- Keeps a pivot of a robot vacuum's floating brush head down in its open notch.
- The pivot is a 4 mm ABS journal. It rocks through 6.5 degrees all the time the robot drives, and must stay free.
- The notch is in a post whose flat top lies 2.2 mm above the journal's axis. Two 1.75 mm pilot holes open in that top, 11 mm apart, one on each side of the journal.
- The arm of the brush head moves 3.8 mm to one side of the line through the holes.
- Worst load: the robot's 25 N rests on the nose of the brush head, which levers each of the two journals upward with 10 N.
- Some dust; no lubrication. 120,000 a year.

A flat strap across the notch is enough, since the post's top already sets the height. With a flat underside it clears the journal by 0.2 mm, so the screws can be tightened without clamping the pivot.

I make it 2 mm thick and 6 mm wide with round ends. Half the width is 3 mm, which leaves 0.8 mm to the moving arm. Two 2.5 mm holes, 11 mm apart, pass 2.2 mm thread-forming screws.

As a beam between the screws it bends with 10 × 11 / 4 = 27.5 N mm. The section modulus is 6 × 2² / 6 = 4 mm³, so the stress is 7 MPa, little for acetal. I choose acetal because it slides dry against the ABS journal whenever the head is pushed up. The cap is injection-moulded, and symmetrical, so it can't be fitted the wrong way round.

The part in FreeCAD (millimetres):

```python
"""Pivot cap."""

import FreeCAD as App
import Part
from FreeCAD import Vector

WALL = 2
CAP_PITCH = 11
SMALL_CLEAR = 2.5


def belt(a, b, r):
    """Two equal circles, one above the other in y, and the tangents between them."""
    a1, a2 = Vector(a[0] + r, a[1], 0), Vector(a[0] - r, a[1], 0)
    b1, b2 = Vector(b[0] + r, b[1], 0), Vector(b[0] - r, b[1], 0)
    edges = [
        Part.Arc(a2, Vector(a[0], a[1] - r, 0), a1).toShape(),
        Part.LineSegment(a1, b1).toShape(),
        Part.Arc(b1, Vector(b[0], b[1] + r, 0), b2).toShape(),
        Part.LineSegment(b2, a2).toShape(),
    ]
    return Part.Face(Part.Wire(edges))


cap = belt((0, -CAP_PITCH / 2), (0, CAP_PITCH / 2), 3).extrude(Vector(0, 0, WALL))
for y in (-CAP_PITCH / 2, CAP_PITCH / 2):
    cap = cap.cut(Part.makeCylinder(SMALL_CLEAR / 2, WALL, Vector(0, y, 0)))

result = cap
Part.show(result)
```
